The sloping lid of a motor's connector box closes on a milled rim and has to keep dust out of the wiring. The lid is a symmetrical trapezium, 86.8 mm wide at its upper edge, 74 mm at its lower edge and 43.5 mm long down the slope. Only two M3 screws hold it, 21.2 mm below the upper edge and 36.7 mm either side of the middle, each in a boss that juts into the box, to 33.1 mm from the middle. The box's walls are about 2.5 mm thick. It is opened now and then for service, in air that may carry oil mist. Make 10,000 a year.

With only two screws on an 87 mm lid, the seal must close under light pressure. That calls for soft rubber. A thin sheet is no easier to squeeze than a thick one, but on a milled rim it has little unevenness to fill, so 0.5 mm of soft nitrile is used, squeezed to about 0.4 mm at the screws. The squeeze is least in the middle of the upper and lower edges; try on the first boxes whether a strip of 0.02 mm foil is gripped there. Paper won't do: at about 0.1 mm it is as thick as the whole squeeze, and is gripped even where the lid stands just clear of the rubber. Nitrile also stands oil mist. A steel-rule die cuts it in one stroke.

The outside matches the lid, so the gasket is laid flush with it. The window leaves a border 3.2 to 3.5 mm wide, which covers the 2.5 mm walls with some room for misplacement.

At each screw the border swells inward into a tongue that lies on the boss. It carries a 3.4 mm hole, with 3.3 mm of rubber on the inner side and 1.8 mm on the outer. Of the 3.3 mm, 1.9 mm bears on the boss and seals; the rest hangs over its edge. Dust that comes in along the screw is therefore stopped too.

CAD program (build123d, mm):

```python
"""Lid gasket. x runs down the slope from 0.3 mm above the lid's upper edge, y across from the middle."""

from math import dist
from build123d import *

CLEARANCE = {2.5: 2.9, 3: 3.4, 4: 4.5}
THIN_GASKET = 0.5
LID = [(0.3, 43.4, 3), (43.8, 37, 5)]
LID_SCREW = (21.5, 36.7)


def outline(corners, plane=Plane.XY):
    """A face through corners (x, y) or (x, y, radius)."""
    points = [tuple(c[:2]) for c in corners]
    if sum(a[0] * b[1] - a[1] * b[0] for a, b in zip(points, points[1:] + points[:1])) < 0:
        points.reverse()
    with BuildSketch(plane) as sketch:
        Polygon(*points, align=None)
        for radius in sorted({c[2] for c in corners if len(c) > 2}):
            rounded = [c[:2] for c in corners if c[2:] == (radius,)]
            fillet([v for v in sketch.vertices() if any(dist((v.X, v.Y), c) < 1e-6 for c in rounded)], radius)
    return sketch.sketch


def mirrored(half):
    return [*half, *((x, -y, *r) for x, y, *r in reversed(half))]


def lid_gasket_window():
    (top, wide, _), (foot, narrow, _) = LID
    x, y = LID_SCREW
    return mirrored([(top + 3.2, wide - 4, 1), (x - 4, y + 0.7, 1), (x - 3, y - 5, 2), (x + 3, y - 5, 2), (x + 6, y - 0.6, 1), (foot - 3.2, narrow - 3, 2)])


with BuildPart() as gasket:
    extrude(outline(mirrored(LID)), amount=THIN_GASKET)
    extrude(outline(lid_gasket_window()), amount=THIN_GASKET, mode=Mode.SUBTRACT)
    with Locations(*mirrored([LID_SCREW])):
        Hole(CLEARANCE[3] / 2)

result = gasket.part
```
